At the end of a robot's welding torch, shielding gas must flow evenly round a contact tip and out over the arc, which burns at up to 350 A and throws spatter. The nozzle is held by an insulating sleeve, 29 mm outside, with an M24 × 1 internal thread from 2 to 16 mm behind its front face; ahead of that face a 14 mm gas diffuser reaches to 8 mm, the contact tip, 8 mm thick, to 32 mm and then tapers to 5 mm at 40 mm, and the wire's end is at 55 mm. It is unscrewed by hand for cleaning; 1,500 are needed a year for new torches.

The nozzle sits beside the arc, so it is copper, which carries the heat back quickly. Nickel plating gives spatter less to hold on to. Being round throughout, it is turned from bar.

An M24 × 1 thread, 12 mm long, screws into the sleeve until a 26 mm shoulder meets the sleeve's face. That sets how far the mouth stands out: 42 mm, 2 mm past the contact tip, with 13 mm of wire free in front.

The bore is 20 mm round the diffuser, leaving the gas 3 mm all round. It then narrows to 15 mm and stays so for the last 6 mm, which steadies the flow. Beside the tip the gap is never under 4 mm, so spatter takes longer to bridge it.

Outside, the nozzle tapers from 26 to 19 mm to get into corners, and the wall at the mouth is 2 mm.

The part in build123d (millimetres):

```python
"""Gas nozzle. The sleeve's front face lies at z = 24, and the mouth points to +Z and ends at z = 66."""

import math
from collections import namedtuple
from build123d import *

Round = namedtuple("Round", "start outside inside cuts", defaults=((), ()))  # rows: (diameter, up to z)


def oblong(u0, u1, v0, v1, r=0):
    return [(u0, v0, r), (u1, v0, r), (u1, v1, r), (u0, v1, r)]


LEAD_IN = 0.5
PITCH = {3: 0.5, 4: 0.7, 5: 0.8, 6: 1, 8: 1.25, 10: 1.5, 12: 1.75, 14: 2, 16: 2}
CLEAR = {3: 3.4, 4: 4.5, 5: 5.5, 6: 6.6, 8: 9, 10: 11, 12: 13.5, 16: 18}
PORT_PITCH = {10: 1, 16: 1.5}  # DIN 908 plugs M10 x 1, oil sight glasses M16 x 1.5
NOZZLE = Round(10, [(24, 24), (26, 44), ((26, 19), 66)], [(20, 42), ((20, 15), 60), (15, 66)])
WAYS = {sign + axis: Vector(*(s * (axis == a) for a in "XYZ")) for axis in "XYZ" for sign, s in (("+", 1), ("-", -1))}
ADD = Mode.ADD
CUT = Mode.SUBTRACT


def point(axis, level, spot=(0, 0)):
    u, v = spot[:2]
    return Vector(*{"X": (level, u, v), "Y": (u, level, v), "Z": (u, v, level)}[axis[-1]])


def at(face, level=0, spot=(0, 0), turn=0):
    """A place on a face: its z looks out of that face."""
    return Location(Plane(point(face, level, spot), WAYS["+Y" if face[1] == "X" else "+X"], WAYS[face])) * Rot(0, 0, turn)


def roundings(corners):
    """Each corner (u, v, radius) as one point, or as the start, middle and end of its arc."""
    out = []
    for before, corner, after in zip([corners[-1], *corners], corners, [*corners[1:], corners[0]]):
        p, radius = Vector(*corner[:2]), corner[2] if len(corner) > 2 else 0
        a, b = (Vector(*before[:2]) - p).normalized(), (Vector(*after[:2]) - p).normalized()
        half = math.acos(max(-1, min(1, a.dot(b)))) / 2
        arc = [p + a * radius / math.tan(half), p + (a + b).normalized() * radius * (1 / math.sin(half) - 1), p + b * radius / math.tan(half)] if radius else [p]
        out.append([(q.X, q.Y) for q in arc])
    return out


def sketch(axis, level, corners):
    """An outline of lines and corner arcs, across an axis."""
    runs = [[point(axis, level, q) for q in run] for run in roundings(corners)]
    edges = []
    for run, following in zip(runs, [*runs[1:], runs[0]]):
        edges += [Edge.make_three_point_arc(*run)] if len(run) == 3 else []
        edges.append(Edge.make_line(run[-1], following[0]))
    return Face(Wire(edges))


def slab(axis, start, end, corners, mode=ADD):
    extrude(sketch(axis, start, corners), amount=end - start, dir=WAYS["+" + axis], mode=mode)


def spun(profile, mode=ADD):
    """A profile of (radius, z) revolved about Z."""
    revolve(sketch("Y", 0, profile), Axis.Z, mode=mode)


def profile_of(size, lead=LEAD_IN):
    """Outside and inside lines of a round piece as (radius, z), with its outer corners chamfered."""
    lines = []
    for rows in (size.outside, size.inside or [(0, size.outside[-1][1])]):
        line, z = [], size.start
        for d, to in rows:
            d0, d1 = d if isinstance(d, tuple) else (d, d)
            line += [(d0 / 2, z)] * (line[-1:] != [(d0 / 2, z)]) + [(d1 / 2, to)]
            z = to
        lines.append(line)
    loop, runs = [Vector(*p) for p in lines[0] + lines[1][::-1]], []
    for before, p, after in zip([loop[-1], *loop], loop, [*loop[1:], loop[0]]):
        a, b = p - before, after - p
        if lead and p.X and a.normalized().cross(b.normalized()).Z > 0.99 and min(a.length, b.length) > 2.4 * lead:
            runs.append([p - a.normalized() * lead, p + b.normalized() * lead])
        else:
            runs.append([p])
    outside, inside = [[(q.X, q.Y) for run in part for q in run] for part in (runs[:len(lines[0])], runs[len(lines[0]):])]
    return outside, inside[::-1]


def turn(size, lead=LEAD_IN, mode=ADD):
    outside, inside = profile_of(size, lead)
    spun(outside + inside[::-1], mode)
    machine(size.cuts)


def pitch_of(cut):
    return (PORT_PITCH if cut.kind == "port" else PITCH)[cut.size]


def hole_profile(cut):
    """The (radius, z) line of a round cut, down from the face that it starts in."""
    deep, r = abs(cut.top - cut.floor), cut.size / 2
    if cut.kind == "countersunk":  # for ISO 10642
        return [(0, 1), (2.24 * r, 1), (2.24 * r, 0), (CLEAR[cut.size] / 2, CLEAR[cut.size] / 2 - 2.24 * r), (CLEAR[cut.size] / 2, -deep), (0, -deep)]
    mouth = [(0, 0.2), (r + LEAD_IN, 0.2), (r + LEAD_IN, 0), (r, -LEAD_IN)] if cut.kind in ("seat", "ream") else [(0, 0.2), (r, 0.2)]
    if cut.kind in ("tap", "port") and not cut.through:
        core = r - pitch_of(cut) / 2
        thread, drilled = (12, deep) if cut.kind == "port" else (deep, deep + 2.5 * PITCH[cut.size])
        return [*mouth, (r, -thread), (core, -thread), (core, -drilled), (0, -drilled - core * math.tan(math.radians(20)))]
    return [*mouth, (r, -deep), (0, -deep)]


def slot_floor(cut):
    """What an end mill sweeps from the first spot to the second."""
    start, end = [point(cut.face, cut.floor, spot) for spot in cut.spots]
    with BuildSketch(Plane((start + end) / 2, end - start, WAYS[cut.face])) as floor:
        SlotCenterToCenter((end - start).length, cut.size)
    return floor.sketch


def machine(cuts):
    """Faces, pockets, slots, seats and holes, in the order in which they are cut."""
    for cut in cuts:
        if cut.kind in ("face", "pocket", "slit"):
            slab(cut.face[1], cut.floor, cut.top + math.copysign(0.2, cut.top - cut.floor) * (cut.kind != "slit"), oblong(*cut.size), CUT)
        elif cut.kind == "slot":
            extrude(slot_floor(cut), amount=abs(cut.top - cut.floor) + 0.2, dir=WAYS[cut.face], mode=CUT)
        else:
            hole = revolve(sketch("Y", 0, hole_profile(cut)), Axis.Z, mode=Mode.PRIVATE)
            add([at(cut.face, cut.top, spot) * hole for spot in cut.spots], mode=CUT)


size = NOZZLE
lead = LEAD_IN

with BuildPart() as piece:
    turn(size, lead)

result = piece.part
```
